The rear platform of our tilting furnace hangs out behind a girder, and its 10 mm deck needs four joists, 295 and 885 mm either side of the centre line. Measure from the girder's rear face and the deck's underside.

- The girder's web is upright, 9 thick, and reaches 180 down.
- At the far end lies an edge channel, 80 high with 6 mm flanges. Its flange tips face the girder, 1117 from it. Nothing props it from below.
- The platform carries 3 kN at 655 from the girder. The two middle joists share it, 1.5 kN each.
- Cooling pipes cross under the outer joists, 240 from the girder. Their tops are 82.5 down.

Expect heat, sparks and dust. All four joists should be alike. At 60 furnaces a year that makes 240.

With no prop at the far end, each joist is a cantilever from the girder. A middle one takes 1.5 kN × 655 mm = 0.98 kNm at its root.

I use S235 channel, 80 × 43 × 6, sawn square to 1117, welded in and painted with the platform. Its section modulus is 21.6 cm³, so the load gives 45 MPa, and the joist itself bends about 0.8 mm there. The weld to the girder's web still needs a load test.

What lies below limits the depth: 80 passes over the cooling pipes with 2.5 to spare, and a 100 channel would hit them. It also matches the edge channel, so the flanges of both meet edge to edge and can be welded straight across. The upper flange gives the deck a flat seat 43 wide.

There are no holes or mitres, so one saw stop serves all four.

The model, in CadQuery:

```python
"""Joist, along z from the girder's rear face. y = 0 is its mid-height, 40 below the deck's underside; BOX_Y and EDGE_REAR count from the crucible's axis."""

import cadquery as cq

CHANNEL_80 = (43, 80, 6)
BOX_Y = 745
EDGE_REAR = -1905

section = CHANNEL_80
length = -BOX_Y - EDGE_REAR - CHANNEL_80[0]

wide, high, wall = section
result = (
    cq.Workplane("XY")
    .moveTo(0, -high / 2)
    .lineTo(wide, -high / 2)
    .lineTo(wide, -high / 2 + wall)
    .lineTo(wall, -high / 2 + wall)
    .lineTo(wall, high / 2 - wall)
    .lineTo(wide, high / 2 - wall)
    .lineTo(wide, high / 2)
    .lineTo(0, high / 2)
    .close()
    .extrude(length)
)
```
